- Purpose: at least 1.1 litres of permanent buoyancy in a flooding nose cone, three a year.
- Datum: the cone's base plane, forward positive.
- Cone inside: from 17 mm forward it follows an arc of 159.2 mm radius, centred in the base plane 86.7 mm beyond the axis. The arc runs into a round tip of 33.5 mm radius, centred at 91 mm.
- Cone holes: water and air pass through the wall between 18 and 27 mm. They must stay open.
- Behind the cone is a cap with a 134 mm bore. Three screw tips reach in to 66 mm radius, at 10 mm.
- The cap's floor is at -43 mm. A relief valve stands 16 mm up from it and must be free to blow.
- Always wet, in salt or fresh water.

Closed-cell foam keeps its lift even when the cone around it is full of water. The shape is round throughout, so it is turned from one piece and glued in.

The front part copies the cone's inside from 30 mm forward, which leaves 3 mm between the foam and the nearest flood hole.

That part alone gives about 0.8 litre, too little. A plug of 63 mm radius therefore runs back 40 mm, to -10 mm, and adds π × 0.63² × 0.4 = 0.5 litre, for about 1.3 in all. The plug clears the screw tips by 3 mm and the cap's bore by 4 mm, so water still drains round it. Its end stays 17 mm from the top of the relief valve.

CAD program (FreeCAD, mm):

```python
"""Nose float. Closed-cell foam fills the nose cone from 30 mm forward, and a plug runs back from there"""

from math import asin, atan2, cos, degrees, radians, sin
import FreeCAD as App
import Part
from FreeCAD import Vector

HULL_R = 75
NOSE_LEN = 127
NOSE_TIP_R = 36
CONE_WALL = 2.5
FLOAT_AT = 30
FLOAT_PLUG_R, FLOAT_PLUG_LEN = 63, 40  # the nose's foam reaches into the bow cap


def polar(r, angle):
    return Vector(r * cos(radians(angle)), 0, r * sin(radians(angle)))


def ogive(length, tip_r, inset, start):
    """A tangent ogive with a round tip."""
    tip_z = length - tip_r
    rho = (tip_z ** 2 + HULL_R ** 2 - tip_r ** 2) / (2 * (HULL_R - tip_r))
    side_r = rho - inset
    side_centre = Vector(HULL_R - rho, 0, 0)
    tip_centre = Vector(0, 0, tip_z)
    low = degrees(asin(start / side_r))
    joint = degrees(atan2(tip_z, rho - HULL_R))
    joint_point = tip_centre + polar(tip_r - inset, joint)
    side = Part.Arc(side_centre + polar(side_r, low),
                    side_centre + polar(side_r, (low + joint) / 2),
                    joint_point)
    tip = Part.Arc(joint_point,
                   tip_centre + polar(tip_r - inset, (joint + 90) / 2),
                   Vector(0, 0, length - inset))
    return side, tip


side, tip = ogive(NOSE_LEN, NOSE_TIP_R, CONE_WALL, FLOAT_AT)
plug = Part.makePolygon([
    Vector(0, 0, NOSE_LEN - CONE_WALL),
    Vector(0, 0, FLOAT_AT - FLOAT_PLUG_LEN),
    Vector(FLOAT_PLUG_R, 0, FLOAT_AT - FLOAT_PLUG_LEN),
    Vector(FLOAT_PLUG_R, 0, FLOAT_AT),
    side.StartPoint,
])
outline = Part.Wire([side.toShape(), tip.toShape()] + plug.Edges)
foam = Part.Face(outline).revolve(Vector(0, 0, 0), Vector(0, 0, 1), 360)

result = foam
Part.show(result)
```
